Oil for an air line lubricator climbs from the bowl through a hanging tube, and it must not run back when the air stops; one piece has to hold the tube and give a 5 mm steel check ball its seat. From the cast ceiling above the bowl, a vertical hole reamed to 5.5 mm goes up 14 mm and ends in a drill's cone, where the ball needs about 1 mm of lift. The aluminium tube is 4.8 mm outside with a 0.8 mm wall, weighs a few grams and hangs about 100 mm down. Light mineral oil, 0 to 50 °C, 20,000 a year.

Two press fits and a ball seat on one axis make this a turned part, and free-cutting brass gives a clean seat edge.

The upper shank is 5.525 mm, 0.025 mm over the hole, with a 0.3 mm lead-in. It goes up 10 mm, which leaves the ball its lift before it meets the drill's cone. A 7 mm body underneath stops against the ceiling, so the depth needs no gauge when pressing.

The lower end is reamed to 4.74 mm for 6 mm and grips the tube with 0.06 mm of interference; 1.1 mm of wall remains around it. A 3 mm bore carries the oil on. Its top is countersunk to 4 mm at 90 degrees, and the ball touches that cone at 3.5 mm, midway between its edges.

CAD program (FreeCAD, mm):

```python
"""Oil seat. Pressed in up to its shoulder; the check ball lies on it, and the suction tube hangs in it."""

import FreeCAD as App
import Part
from FreeCAD import Vector
from math import radians, tan

LEAD_IN, TIGHT = 0.3, 0.025  # on pressed bushes
POINT = tan(radians(31))  # a drill's cone, height over radius
OIL_SEAT_D, OIL_SEAT_L, OIL_SHANK, OIL_SHANK_L, OIL_BORE = 7, 8, 5.5 + TIGHT, 10, 3
TUBE_D = 4.8
TUBE_GRIP = 6


def turned(*outline):
    """Revolves an outline of (r, z) about z."""
    points = [Vector(r, 0, z) for r, z in outline]
    section = Part.Face(Part.makePolygon(points + points[:1]))
    return section.revolve(Vector(0, 0, 0), Vector(0, 0, 1), 360)


seat_r, shank_r, bore_r = OIL_SEAT_D / 2, OIL_SHANK / 2, OIL_BORE / 2
tube_r = (TUBE_D - 0.06) / 2  # suction tube, 3/16 inch undersize reamer
countersink_r = 4 / 2  # the ball's seat
top = OIL_SEAT_L + OIL_SHANK_L

result = turned(
    (tube_r, 0),
    (tube_r, TUBE_GRIP),
    (bore_r, TUBE_GRIP + (tube_r - bore_r) * POINT),
    (bore_r, top - (countersink_r - bore_r)),
    (countersink_r, top),
    (shank_r - LEAD_IN, top),
    (shank_r, top - LEAD_IN),
    (shank_r, OIL_SEAT_L),
    (seat_r - LEAD_IN, OIL_SEAT_L),
    (seat_r, OIL_SEAT_L - LEAD_IN),
    (seat_r, 0),
)
Part.show(result)
```
